Two folding blades of a drone's rotor are held between a yoke below and this piece above. Take the rotor's axis, and z = 0 at the top of the blades' upper washers.

The blades turn on steel bushes, 5.97 mm across with a 3.2 mm bore, 15.5 mm either side of the axis. The bushes end at z = 2.85. Each blade pulls outward with 700 N, and half of that comes to this piece. Round each bush a wave spring, 9.5 mm across, must be held at 1.65 mm above its washer. An M3x20 cap screw goes down each bush into a thread in the yoke; the motor's top lies at z = -14, with an open window under each bush.

Four M3 button screws hold the yoke to the motor, set diagonally on a 12 mm circle. Their 2 mm key must reach them with the rotor assembled. 600 a year, balanced on the bench.

The screws' length sets the height. Their heads sit 6.0 mm above the underside, which itself lies at z = 0.15. The tips then stop at z = -13.85, just clear of the motor. A screw may be 0.42 mm over length; its tip then dips 0.27 mm into the motor's window and touches nothing.

The link is milled from 6061-T6. From below, each end has a 10 mm pocket, 1.5 mm deep, which gives the spring its 1.65 mm. A 6 mm seat goes 1.2 mm deeper and holds the bush, so the pull passes in shear and the screw only clamps.

A 3 mm plate, 45 by 14 mm, carries a 9 mm wide rib up to 6.8 mm, and the screw heads are sunk 0.8 mm into it. Four 3 mm holes pass the key but not the screw heads, so the hub screws stay captive and the propeller comes off whole. A 20 by 4 mm window opens the middle. Through window and key holes about 17.6 mm² is left, which sees 350 / 17.6 = 20 MPa.

The model, in CadQuery:

```python
"""Hub link. A key reaches the hub screws through it, so the propeller comes off whole with these screws captive.

Here z = 0 is the underside, 0.15 above the top of the blades' upper washers.
"""

import math
import cadquery as cq


def mirrored(x, y):
    """A point and its images in both middle planes."""
    return [(x, y), (-x, y), (-x, -y), (x, -y)]


def both_sides(*points):
    """Points on the +x side and their images."""
    return [(side * x, y) for x, y in points for side in (1, -1)]


def square_on(circle):
    """Four holes on a pitch circle, set diagonally."""
    return mirrored(*[circle / 2 * math.sqrt(0.5)] * 2)


BUSH_BORE = 3.2
PROP_BOLT_CIRCLE = 12
PIVOT_R = 15.5
PIVOT_SEAT = (6, 1.2)
SPRING_ROOM = (10, 1.5)
LINK_L, LINK_W, LINK_T, LINK_RIB, LINK_H, LINK_WINDOW, LINK_SINK = 45, 14, 3, (39, 9), 6.8, (20, 4), (6, 0.8)
LINK_KEY_HOLE = 3

pivots = both_sides((PIVOT_R, 0))

link = (
    cq.Workplane("XY")
    .slot2D(LINK_L, LINK_W)
    .extrude(LINK_T)
    .union(cq.Workplane("XY").slot2D(*LINK_RIB).extrude(LINK_H))
    .cut(cq.Workplane("XY").slot2D(*LINK_WINDOW).extrude(LINK_H))
    .pushPoints(pivots)
    .circle(BUSH_BORE / 2)
    .cutBlind(LINK_H)
    .pushPoints(square_on(PROP_BOLT_CIRCLE))
    .circle(LINK_KEY_HOLE / 2)
    .cutBlind(LINK_H)
    .pushPoints(pivots)
    .circle(SPRING_ROOM[0] / 2)
    .cutBlind(SPRING_ROOM[1])
    .pushPoints(pivots)
    .circle(PIVOT_SEAT[0] / 2)
    .cutBlind(SPRING_ROOM[1] + PIVOT_SEAT[1])
    .cut(
        cq.Workplane("XY", origin=(0, 0, LINK_H))
        .pushPoints(pivots)
        .circle(LINK_SINK[0] / 2)
        .extrude(-LINK_SINK[1])
    )
)

result = link
```
